This pivot pin carries one side of a welding positioner's tilting cradle. It is fixed in the cradle and swings with it through 135 degrees, slowly, by hand.

All distances run outward from the inner face of the cradle's end plate:
- end plate, 35 mm bore: 0 to 20 mm
- gear segment screwed to it, 35 mm bore: 20 to 40 mm
- greased bronze bush in the frame, about 35.04 mm bore once pressed in: 41 to 68.5 mm
- clamp collar, 15 mm wide, that sets the end float: from 69.2 mm.

An M8 set screw comes in square to the pin at 10 mm. Nothing may stand inward of the datum, because a beam closes part of the bore there. The pin goes in from outside, after the cradle has been hoisted into place. Allow for a radial load of 12.4 kN in the bush. Sixty a year.

Three bores and a collar share one diameter, so the pin is a plain turned bar of C45, 34.95 mm across. That slides through the 35 mm bores by hand and leaves about 0.09 mm in the bush for grease.

**Strength.** I count only the end plate as support, so the lever to the middle of the bush is 34.75 mm. 12.4 kN × 34.75 mm = 431 N m, which gives 103 MPa. C45 carries that with ample reserve.

**Length.** 89 mm starts flush with the datum and ends 4.8 mm beyond the collar, so the collar grips over its full width.

**Locking.** A flat about 1.5 mm deep and 12 mm long, centred at 10 mm, takes the M8 screw. It stops the pin from turning and from creeping out, and a burr raised there stays below the sliding diameter.

Both ends have 1 mm chamfers to lead the pin in. The outer end has a 5 mm centre hole.

CAD program (CadQuery, mm):

```python
"""Drive pin."""

import cadquery as cq

PIN_D = 35
PIN_PLAY = 0.05
PIN_END_Y, PIN_FLAT, PIN_FLAT_W, CENTRE_HOLE_D = 260, 1.5, 12, 5
SECTOR_T = 20
SECTOR_OUT = 211
END_T = 20
BEAM_FROM = -SECTOR_OUT + SECTOR_T + END_T


def rod(d, length, edge=1):
    return cq.Workplane("XY").circle(d / 2).extrude(length).faces("|Z").edges().chamfer(edge)


DRIVE_PIN_L = PIN_END_Y + BEAM_FROM
length = DRIVE_PIN_L

flat = (
    cq.Workplane("XY")
    .box(PIN_D, PIN_D, PIN_FLAT_W, centered=(False, True, True))
    .translate((PIN_D / 2 - PIN_FLAT, 0, END_T / 2))
)  # for the set screw

centre_hole = (
    cq.Workplane("XZ")
    .polyline([(0, length - CENTRE_HOLE_D / 2), (CENTRE_HOLE_D / 2, length), (0, length)])
    .close()
    .revolve(360, (0, 0), (0, 1))
)

result = rod(PIN_D - PIN_PLAY, length).cut(flat).cut(centre_hole)
```
